Each end of the crane's two end carriages needs a face that carries a hydraulic buffer. Take the buffer's axis as datum.

The carriage is a welded box, 400 mm wide over 10 mm webs, with flanges 440 mm wide and 12 mm thick. It reaches from 220 mm below the axis to 190 mm above. The buffer has a 280 mm flange with four holes for M16 on a 240 mm circle, at 45 degrees, and a 140 mm cylinder that reaches 420 mm back into the box. It pushes with up to 300 kN.

On two of the ends a service step, 880 mm wide and 12 mm thick, lies on the carriage's top flange and needs support along its outer edge. All four ends should use one drawing. Indoors, mill dust; 16 a year.

The buffer's push has to get from a 280 mm flange into the walls of the box, so this is a plate in bending. I close the box end with S355, cut from plate and welded all round.

The box opening measures 380 x 386 mm, so 300 kN spreads to about 196 N per mm of edge. The longest arm, from the buffer's rim to the lower flange, is 68 mm. In 20 mm plate that bends to about 200 MPa; 15 mm would be at yield. The 20 mm also gives the M16 threads their length, so no nuts are needed inside the closed box.

A 142 mm hole passes the cylinder with 1 mm all round. The plate is 900 mm wide to back the whole edge of the 880 mm step. It is 460 mm high, which covers the carriage and stands 28 mm above the step.

CAD program (CadQuery, mm):

```python
"""Buffer plate."""

import math
import cadquery as cq


def bolt_circle(diameter, count=4):
    turns = [2 * math.pi * (k + 0.5) / count for k in range(count)]
    return [(diameter / 2 * math.cos(a), diameter / 2 * math.sin(a)) for a in turns]


class BUFFER_PLATE:
    width = 900
    height = 460
    t = 20


class BRIDGE_BUFFER:
    cylinder = 140
    bolt = 16
    holes = bolt_circle(240)


def plate(length, width, thickness, *drilled):
    part = cq.Workplane("XY").box(length, width, thickness)
    for diameter, centres in drilled:
        part = part.cut(
            cq.Workplane("XY")
            .pushPoints(centres)
            .circle(diameter / 2)
            .extrude(thickness, both=True)
        )
    return part


result = plate(
    BUFFER_PLATE.width,
    BUFFER_PLATE.height,
    BUFFER_PLATE.t,
    (BRIDGE_BUFFER.cylinder + 2, [(0, 0)]),
    (BRIDGE_BUFFER.bolt, BRIDGE_BUFFER.holes),
)
```
